- The moving jaw of a 1 t plate clamp: it turns on a shaft and presses plates of 5.5 to 22 mm on to a fixed pad.
- Datum: the shaft's axis, (0, 0). The shaft is 15.8 mm in diameter.
- The pad's face is level, 43 mm below the datum and centred at x = −21.5. With no plate, the cam must close on it.
- Two links pull on a 13.9 mm pin, which lies at (−28, 20) when the jaw is closed. The links are 19 mm apart and reach toward −x.
- Loads: 12 kN from the links, 24.5 kN from the plate and 19 kN on the shaft; double at proof.
- The contact should stay over the pad at every thickness.
- Plates are up to 350 HV and scaly. Grease is the only lubrication.

To keep the contact over the pad, the gripping edge is an arc of 32.5 mm radius about (−21.5, −10.5), not about the shaft. As the cam turns, the arc's lowest point moves less than 2.5 mm from the pad's centre line over the working range.

The arc carries 16 V teeth, 6.5° or 3.7 mm apart and 1.25 mm high. Eleven lie ahead of the closed contact point, because a 22 mm plate turns the cam back by 55°. Tips have a 0.2 mm radius. Roots have 1.1 mm, so that a cutter can reach them and they don't crack in the quench.

The body is 14 mm thick, which leaves 2.5 mm to each link. The tail has 5.5 mm of metal round its 14 mm bore: 12,000 / (2 × 5.5 × 14) = 78 MPa. I cut the blank from 16MnCr5 plate, mill teeth and bores, case harden to 55–60 HRC for hard teeth on a tough core, and grind the bores.

The part in CadQuery (millimetres):

```python
"""Cam."""

from math import acos, atan2, cos, degrees, dist, radians, sin
import cadquery as cq

SHAFT = (0, 75)
PAD_X = -21.5
CAM_T = 14
ARC, ARC_R = (PAD_X - SHAFT[0], -10.5), 32.5
TOOTH_STEP, TEETH, TEETH_BEHIND, TOOTH_H, TIP_R = 6.5, 16, 4, 1.25, 0.2
ROOT_R = 1.1  # the roots are round, for the cutter and the quench
TAIL, TAIL_R = (-28, 20), 12.5
CAM_BACK = [(-4, -1, 18), (-10, 29, -6), (*TAIL, TAIL_R), (-62, -20, -30), (-34.5, -37.5, 1.5)]
SHAFT_D = 16
TAIL_BORE = 14


def turned(point, angle, origin=(0, 0)):
    c, s = cos(radians(angle)), sin(radians(angle))
    return origin[0] + c * point[0] - s * point[1], origin[1] + s * point[0] + c * point[1]


def bearing(start, end):
    return degrees(atan2(end[1] - start[1], end[0] - start[0]))


def arc_ends(arcs):
    """Where each arc of an outline starts and ends, between the tangents to its neighbours."""
    normals = [bearing(a, b) - degrees(acos((a[2] - b[2]) / dist(a[:2], b[:2]))) for a, b in zip(arcs, arcs[1:] + arcs[:1])]
    return [(turned((r, 0), normals[i - 1], (x, y)), turned((r, 0), normals[i], (x, y))) for i, (x, y, r) in enumerate(arcs)]


def outline(workplane, arcs):
    ends = arc_ends(arcs)
    sketch = workplane.moveTo(*ends[-1][1])
    for start, end in ends:
        sketch = sketch.lineTo(*start).tangentArcPoint(end, relative=False)
    return sketch.close()


def cam_arcs():
    """V teeth with round tips and roots, then the back of the cam."""
    arcs = []
    for i in range(TEETH):
        angle = 270 + (i - TEETH_BEHIND) * TOOTH_STEP
        arcs += [(*turned((ARC_R - TIP_R, 0), angle, ARC), TIP_R),
                 (*turned((ARC_R - TOOTH_H + ROOT_R, 0), angle + TOOTH_STEP / 2, ARC), -ROOT_R)]
    return arcs[:-1] + CAM_BACK


cam = outline(cq.Workplane("XY", origin=(0, 0, -CAM_T / 2)), cam_arcs()).extrude(CAM_T)
for place, d in (((0, 0), SHAFT_D), (TAIL, TAIL_BORE)):
    cam = cam.moveTo(*place).circle(d / 2).extrude(CAM_T, combine="cut")

result = cam
```
